- Joins a driven wheel of a 224 kg outdoor patrol robot to its axle.
- Datum: the hub's face under the wheel disc, z = 0, positive outboard.
- Wheel disc: 3 mm thick, centre hole 50.4 mm, four 11 mm holes for M10 on a 108 mm circle. Its back is flat to a radius of 67 mm, except for pressed hollows midway between the holes, 35 to 61 mm out.
- Axle: hexagon, 21.9 mm across flats, from z = −19 to +4.
- A sleeve, 25 × 35 mm with 0.5 mm chamfers, bears on the hub at z = −19; a washer 40 mm across bears at z = +5. They clamp it with 50 kN.
- A fixed housing, 57 mm across, ends at z = −20.
- Loads: drive 80 N m, 160 N m peak; 4 kN radial shock; 770 N sideways at the tyre's radius of 250 mm.
- Rain, mud and road salt.
- 400 a year.

Clamping sets the material. The sleeve bears on a ring between 26 and 34 mm across, about 377 mm², so 50 kN presses with 133 MPa. The hexagon adds its own edge pressure under drive. I take 7075-T6, which keeps a good margin on both.

The hub is turned from bar, then the bore is broached to a hexagon of 22 mm, 0.1 mm over the axle's. A 2 mm lead-in at the back clears the corners and helps it onto the axle.

The flange is 130 mm across, inside the disc's flat area, and 12 mm thick, which gives an M10 stud 1.2 diameters of thread. Between the studs the disc is hollow and needs no seat, so I mill four 70 mm bays there and save weight. They leave 26 mm of metal at the narrowest place of each arm.

A 50 mm pilot centres the disc and runs out to the washer at +5. At the back a 44 mm boss reaches the sleeve, 1 mm short of the housing.

The part in CadQuery (millimetres):

```python
"""Hub."""

import math
import cadquery as cq

LEAD = 0.5  # lead-in chamfer
STUDS = 4
STUD_PCD = 108
HUB_PILOT_D = 50
HUB_BAY_R, HUB_BAY_D = 68, 70  # cut out between the studs
AXLE_FLATS = 22
HUB_D = 130
HUB_T = 12
HUB_BACK = 19
HUB_FRONT = 5

BROACH_D, HEXAGON_LEAD = AXLE_FLATS - 0.2, 2  # the bore before it is broached; its lead-in reaches past the corners

flange = cq.Workplane("XY").circle(HUB_D / 2).extrude(-HUB_T).faces("|Z").edges().chamfer(1)
back = (
    cq.Workplane("XY", origin=(0, 0, -HUB_BACK))
    .circle(22)
    .extrude(HUB_BACK - HUB_T)
    .faces("<Z")
    .edges()
    .chamfer(1)
)
pilot = cq.Workplane("XY").circle(HUB_PILOT_D / 2).extrude(HUB_FRONT).faces(">Z").edges().chamfer(1)

hub = (
    flange.union(back)
    .union(pilot)
    .faces(">Z")
    .workplane()
    .hole(BROACH_D)
)
hub = hub.faces("<Z").edges(cq.selectors.RadiusNthSelector(0)).chamfer(HEXAGON_LEAD)
hub = hub.faces(">Z").edges(cq.selectors.RadiusNthSelector(0)).chamfer(LEAD)

hexagon = (
    cq.Workplane("XY", origin=(0, 0, -HUB_BACK))
    .polygon(6, AXLE_FLATS / math.cos(math.radians(30)))
    .extrude(HUB_BACK + HUB_FRONT)
)
studs = cq.Workplane("XY").polarArray(STUD_PCD / 2, 45, 360, STUDS).circle(10 / 2).extrude(-HUB_T)  # M10 studs
bays = cq.Workplane("XY").polarArray(HUB_BAY_R, 0, 360, STUDS).circle(HUB_BAY_D / 2).extrude(-HUB_T)

result = hub.cut(hexagon).cut(studs).cut(bays)
```
